A small servo turns a drone's range-finder head through one pair of gears. Design the gear on the servo, which also has to end the head's travel.

Datum: the servo's axis, with z 0 at the underside of the gears; angles from the direction of the tail.
- The head's wheel is nylon: 17 teeth, module 0.5, 20°, 2.2 mm thick, 9.5 mm away at 23.5°.
- Servo shaft: 3.6 mm round with flats 2.8 mm apart, from below up to z 3.1, with a hole for a 1.4 mm screw. Stall torque 0.03 N m; its sensor reads 300°.
- The head travels 182° each way from straight ahead.
- The housing has a fixed post at 180°, 33° wide, between radii 3.2 and 4.4, from z 2.4 upward.
- The roof is at z 3.8 beyond 2.9 mm from the axis.
- 80,000 a year, running dry and quietly.

Centre distance and module leave one tooth count: 2 × 9.5 / 0.5 − 17 = 21. It also suits the sensor, since 364° of head travel becomes 364 × 17/21 = 295° here.

I mould it in acetal, which runs well dry against nylon. Teeth, key and stop come out of one mould, so their angles to each other never need setting. A tooth points at the wheel when the head looks ahead.

The stop is a lug on top of the gear, 32° wide, reaching 4.4 mm from the axis and up to z 3.5, under the roof. Between its sides and the post's there are about 147° each way, which is 182° at the head. At stall 0.03 N m on a 3.8 mm radius presses with 8 N on 1.3 mm², about 6 MPa.

The flatted hole is 0.04 mm smaller than the shaft, so the key has no play. A 0.9 mm web above the shaft's end takes the screw.

CAD program (CadQuery, mm):

```python
"""Pan pinion. The servo's flats drive it, and a screw holds it on."""

import math
import cadquery as cq

SMALL_CLEAR = 1.7
JOURNAL_Y = 10.4
SPLINE_D = 3.6
SPLINE_FLATS = 2.8
SPLINE_TOP = 13.4
PLINTH_H = 11.2
GEAR_MODULE = 0.5
PINION_TEETH = 21
GEAR_Z = 6.4
GEAR_T = 2.2
PINION_BEARING = 203.5
PAN_LUG = 16
PAN_LUG_R = (3.2, 4.4)
PAN_SERVO_Z = GEAR_Z - JOURNAL_Y + 0.1
PINION_WEB = 0.9
PINION_SCREW_Z = PAN_SERVO_Z + SPLINE_TOP + PINION_WEB


def steps(start, end, count):
    return [start + (end - start) * k / count for k in range(count + 1)]


def flatted(d, flats, start, end):
    """A round with two flats."""
    plane = cq.Workplane("XY", origin=(0, 0, start))
    return plane.circle(d / 2).extrude(end - start).intersect(plane.rect(d + 1, flats).extrude(end - start, combine=False))


def pan_stop(centre, middle, half, radii):
    """Plan of a lug about the pan servo's axis, with radial sides."""
    return [(centre[0] + r * math.cos(math.radians(middle + a)), centre[1] + r * math.sin(math.radians(middle + a))) for r, a in zip((*radii, *radii[::-1]), (-half, -half, half, half))]


def gear_outline(teeth, backlash=0.1):
    """Involute teeth of 20 degrees; the first points along +x."""
    pitch = GEAR_MODULE * teeth / 2
    base, tip, root = pitch * math.cos(math.radians(20)), pitch + GEAR_MODULE, pitch - 1.25 * GEAR_MODULE
    involute = lambda r: math.tan(math.acos(base / r)) - math.acos(base / r)
    half = lambda r: (math.pi * GEAR_MODULE - backlash) / (4 * pitch) + involute(pitch) - involute(max(r, base))
    at = lambda r, a: (r * math.cos(a), r * math.sin(a))
    gear = cq.Workplane("XY").moveTo(*at(root, -half(root)))
    for k in range(teeth):
        a, b = 2 * math.pi * k / teeth, 2 * math.pi * (k + 1) / teeth
        rise, fall = ([at(r, a + way * half(r)) for r in steps(base, tip, 4)] for way in (-1, 1))
        gear = (
            gear.lineTo(*rise[0])
            .spline(rise[1:], includeCurrent=True)
            .threePointArc(at(tip, a), fall[-1])
            .spline(fall[-2::-1], includeCurrent=True)
            .lineTo(*at(root, a + half(root)))
            .threePointArc(at(root, (a + b) / 2), at(root, b - half(root)))
        )
    return gear.close()


floor = PINION_SCREW_Z - GEAR_Z

gear = gear_outline(PINION_TEETH).extrude(GEAR_T).rotate((0, 0, 0), (0, 0, 1), PINION_BEARING - 180)
hub = (
    cq.Workplane("XZ")
    .polyline([(0, GEAR_T), (2.65, GEAR_T), (2.6, floor - 0.6), (2.1, floor), (0, floor)])
    .close()
    .revolve(360, (0, 0, 0), (0, 1, 0))
)
lug = (
    cq.Workplane("XY", origin=(0, 0, GEAR_T))
    .polyline(pan_stop((0, 0), 0, PAN_LUG, (2.3, PAN_LUG_R[1])))
    .close()
    .extrude(PLINTH_H - 1.3 - GEAR_Z - GEAR_T)
)

result = (
    gear.union(hub)
    .union(lug)
    .cut(flatted(SPLINE_D - 0.04, SPLINE_FLATS - 0.04, -1, floor - PINION_WEB))
    .cut(cq.Workplane("XY").circle(SMALL_CLEAR / 2).extrude(floor + 1))
)
```
